The last piece of a robot arm: tools bolt to its front, and it houses a small circuit board. Depths are from the tool face.

- Front to ISO 9409-1-50-4-M6: four M6 on a 50 mm circle, 31.5 H7 recess, 63 mm register, 6 H7 pin hole.
- The wrist is 86 mm in diameter and ends 45.5 mm behind the face; this piece turns against it with a gap of 0.5 mm. Its output flange, 78 mm, enters 9 mm deep and has eight radial M3 threads. A band 9 mm wide and 1 mm thick covers the screws.
- Board: 62 mm in diameter, on four M3 pillars on a 54 mm circle, with about 15 mm of height.
- One M8 × 0.5 socket on the side at 27 mm, with a 13 mm seat.
- Two signal lamps, 13 mm, on the side at 22 mm, 90° apart.
- Load: 10 kg, with torque peaks of 70 Nm.
- Quantity 200 a year.

The standard fixes the front and the wrist fixes the back; what is left to choose is the inside. A 72 mm hollow begins 14 mm behind the face. It gives the board room and leaves a 7 mm side wall for the socket and the lamps.

The 14 mm floor takes M6 threads 8.5 mm deep, drilled to 11.5 mm. The board's pillar holes come 7 mm from the other side, so the two would meet if they lined up. The pillars are therefore turned 25° away from the tool screws.

At 70 Nm each M6 screw carries 700 N and each radial M3 screw 224 N, both modest. The radial screws are countersunk, so the band lies flat over them.

It is turned from 6061-T6 bar, and the holes are drilled on the mill and in a jig. The rim also has one M5 hole for a screw plug.

The model, in build123d:

```python
"""Tool flange."""

import math
from dataclasses import dataclass
from functools import cache
from build123d import *

WRIST_DROP = 114
FLANGE_REACH = 106
SEAM = 0.5  # running gap between two links
LEAD = 0.5  # lead-in chamfer
BAND_T = 1
BOARD_T = 1.6
SINK = 0.3
BEARING_W = 7
SPRING_H = 1
TRACK_H = 4.6
TRACK_GAP = 1.4
UPPER_PILLAR = 10
PILOT_H = 1.5
BEARING_LIP = 1.5
GEAR_SEAL_W = 4
SEAL_WALL = 3


@dataclass(frozen=True)
class Core:
    """What lies round the hollow axis"""
    name: str
    tube: float
    tube_bore: float
    shaft: float
    shaft_bore: float
    bearing: str
    bearing_d: float
    track_d: float
    brake_d: float
    brake_r: float
    brake_screw: float
    board_d: float
    board_flat: float
    pillar_r: float
    plug_hole: float


SMALL = Core("small", 14, 10, 20, 15, "6804", 32, 34.5, 46, 19.5, 2.5, 64, 27, 28, 10)


@dataclass(frozen=True)
class Size:
    """One of the three joint sizes. Heights count from the housing's output rim toward the cap."""
    name: str
    core: Core
    d: float
    cap_h: float
    cap_edge: float
    cap_screw: float
    cap_r: float
    band: float
    wall: float
    socket: float
    screw: float
    screws: int
    gear_d: float
    gear_h: float
    gear_r: float
    hub_d: float
    hub_r: float
    hub_screws: int
    dowel_at: float
    pilot: float
    hat_d: float
    cam_h: float
    tie_r: float
    plate_t: float
    ledge_h: float
    case_d: float
    stator_d: float
    stator_h: float
    rotor_d: float
    brake_h: float
    long_screw: float
    short_screw: float
    hub_screw: float

    @property
    def ledge_z(self): return self.gear_h + 2 * self.plate_t
    @property
    def web_z(self): return self.gear_h + self.plate_t - PILOT_H - 0.5
    @property
    def front_bearing_z(self): return self.web_z - BEARING_LIP - BEARING_W
    @property
    def gear_seal_z(self): return self.front_bearing_z - 2 - GEAR_SEAL_W
    @property
    def stator_z(self): return self.web_z + 0.5
    @property
    def rear_bearing_z(self): return self.stator_z + self.stator_h + 0.5
    @property
    def brake_z(self): return self.rear_bearing_z + BEARING_W + SPRING_H + 2
    @property
    def track_z(self): return self.brake_z + self.brake_h + 1
    @property
    def reader_z(self): return self.track_z + TRACK_H + TRACK_GAP
    @property
    def output_track_z(self): return self.reader_z + BOARD_T + TRACK_GAP
    @property
    def drive_z(self): return self.reader_z + BOARD_T + UPPER_PILLAR
    @property
    def flange_z(self): return -SEAM - self.band
    @property
    def tube_z(self): return self.flange_z + 3
    @property
    def lead_r(self): return self.stator_d / 2 - 4
    @property
    def tube_bore(self): return self.d - 2 * self.wall + 1
    @property
    def seal_d(self): return self.d - 2 * SEAL_WALL


WRIST = Size("17", SMALL, d=86, cap_h=20, cap_edge=5, cap_screw=2.5, cap_r=38, band=9, wall=4, socket=78, screw=3, screws=8,
             gear_d=79, gear_h=27.5, gear_r=36, hub_d=60, hub_r=27, hub_screws=8, dowel_at=193, pilot=46, hat_d=60, cam_h=7, tie_r=19, plate_t=4, ledge_h=11, case_d=64,
             stator_d=60, stator_h=24, rotor_d=35, brake_h=13, long_screw=30, short_screw=20, hub_screw=12)


@dataclass(frozen=True)
class Tee:
    """A joint housing: from its output rim to the branch, on to the cap, and out to the branch's face."""
    size: Size
    front: float
    rear: float
    branch: float
    end: str
    blend: float


TEE_5 = Tee(WRIST, 60.5, 50, WRIST_DROP - 60.5 - SEAM, "socket", blend=4)
FLANGE_L = FLANGE_REACH - TEE_5.front - SEAM
REGISTER_D, REGISTER_H, RECESS_D, RECESS_H, TOOL_BOLT_R = 63, 6, 31.5, 6, 25
FLANGE_FLOOR = 14
FLANGE_ROOM = 72
IO_PILLAR_R = 27
TOOL_BOARD_TURN = 65
LAMP_Z, LAMP_D, LAMPS_AT = 22, 14, (7, 97)
PLUG_AT, PLUG_Z, PLUG_D = 150, 11, 5  # screw plug on the rim
TOOL_SOCKET_Z = 27
SPOT_D = 13
SPOT_H = 0.6
PITCH = {2.5: 0.45, 3: 0.5, 4: 0.7, 5: 0.8, 6: 1, 8: 1.25, 10: 1.5, 12: 1.75, 14: 2, 16: 2}
CLEAR = {2.5: 2.9, 3: 3.4, 4: 4.5, 5: 5.5, 6: 6.6, 8: 9, 10: 11, 12: 13.5}
X, Y, Z = Vector(1, 0, 0), Vector(0, 1, 0), Vector(0, 0, 1)
UNDER = (Align.CENTER, Align.CENTER, Align.MAX)
CUT = Mode.SUBTRACT


def sin(angle):
    return math.sin(math.radians(angle))


def cos(angle):
    return math.cos(math.radians(angle))


def polar(r, angle, z=0):
    return Vector(r * cos(angle), r * sin(angle), z)


def facing(at, out, x=None):
    """A place whose z points out of the work."""
    return Plane(at, x_dir=x, z_dir=out).location


def bolt_circle(r, count, z, out=Z, first=None):
    first = 180 / count if first is None else first
    return [facing(polar(r, first + k * 360 / count, z), out) for k in range(count)]


def radial_ring(r, count, z):
    return [facing(polar(r, a, z), polar(1, a), Z) for a in ((k + 0.5) * 360 / count for k in range(count))]


def outline(points, plane=Plane.XY):
    """A sketch through corners (u, v); a third number chamfers that corner."""
    corners = []
    for before, here, after in zip([points[-1], *points], points, [*points[1:], points[0]]):
        p = Vector(*here[:2])
        corners += [p + (Vector(*q[:2]) - p).normalized() * here[2] for q in (before, after)] if len(here) > 2 else [p]
    with BuildSketch(plane) as sketch:
        with BuildLine():
            Polyline(*corners, close=True)
        make_face()
    return sketch.sketch


def half_section(*points):
    """The sketch of a turned piece, from corners (diameter, z) or (diameter, z, chamfer)."""
    return outline([(p[0] / 2, *p[1:]) for p in points], Plane.XZ)


def ring_section(outside, bore, z0, z1):
    return half_section((bore, z0), (outside, z0), (outside, z1), (bore, z1))


def drilled(places, d, depth):
    with Locations(*places):
        Cylinder(d / 2, depth, align=UNDER, mode=CUT)


def tapped(places, d, depth):
    """Blind threads, with the tap drill three pitches deeper."""
    drilled(places, d, depth)
    drilled(places, d - PITCH[d], depth + 3 * PITCH[d])


def countersunk(places, d, depth, sink=0):
    """Seats for ISO 10642 heads that lie by sink under the surface."""
    mouth, throat = 2.24 * d + 4 * sink, CLEAR[d] / 2 - 1.12 * d - sink
    with BuildPart(mode=Mode.PRIVATE) as seat:
        revolve(half_section((0, sink), (mouth, sink), (CLEAR[d], throat), (CLEAR[d], -depth), (0, -depth)))
    add([at * seat.part for at in places], mode=CUT)


def seam_screws(s, z):
    """On the floor of the recess that the band covers."""
    return radial_ring(s.d / 2 - BAND_T, s.screws, z)


def socket_cut(s):
    """Bore and band recess for an output flange, below z = 0."""
    with BuildPart() as cut:
        revolve(half_section((0, 0), (s.socket + 2 * LEAD, 0), (s.socket, -LEAD), (s.socket, -s.band), (0, -s.band)))
        revolve(ring_section(s.d + s.band, s.d - 2 * BAND_T, -s.band, 0))
    return cut.part


@cache
def make_tool_flange():
    """Its face is z = 0, and its hollow opens toward -z."""
    s = WRIST
    with BuildPart() as flange:
        revolve(half_section((0, -RECESS_H), (RECESS_D, -RECESS_H), (RECESS_D, 0, LEAD), (REGISTER_D, 0, LEAD), (REGISTER_D, -REGISTER_H), (s.d, -REGISTER_H, 1.5),
                             (s.d, -FLANGE_L), (FLANGE_ROOM, -FLANGE_L), (FLANGE_ROOM, -FLANGE_FLOOR), (0, -FLANGE_FLOOR)))
        add(facing((0, 0, -FLANGE_L), -Z) * socket_cut(s), mode=CUT)
        countersunk(seam_screws(s, s.band / 2 - FLANGE_L), s.screw, 2 * s.screw, SINK)
        tapped(bolt_circle(TOOL_BOLT_R, 4, 0), 6, 8.5)
        drilled([Pos(TOOL_BOLT_R, 0)], 6.01, 6)  # 6 H7
        drilled([tool_socket_place() * Pos(0, 0, SPOT_H)], SPOT_D, SPOT_H)
        drilled([tool_socket_place()], 8, 8)  # M8 x 0.5 for an IEC 61076-2-104 socket
        tapped([plug_place()], PLUG_D, 8)
        tapped(bolt_circle(IO_PILLAR_R, 4, -FLANGE_FLOOR, -Z, TOOL_BOARD_TURN - 45), 3, 5.5)
        drilled(lamp_places(), LAMP_D - 1, 10)
    return flange.part


def tool_socket_place():
    return facing((0, SPOT_H - WRIST.d / 2, -TOOL_SOCKET_Z), -Y, X)


def plug_place():
    return facing(polar(WRIST.d / 2, PLUG_AT, -PLUG_Z), polar(1, PLUG_AT))


def lamp_places():
    return [facing(polar(WRIST.d / 2, a, -LAMP_Z), polar(1, a)) for a in LAMPS_AT]


result = make_tool_flange()
```
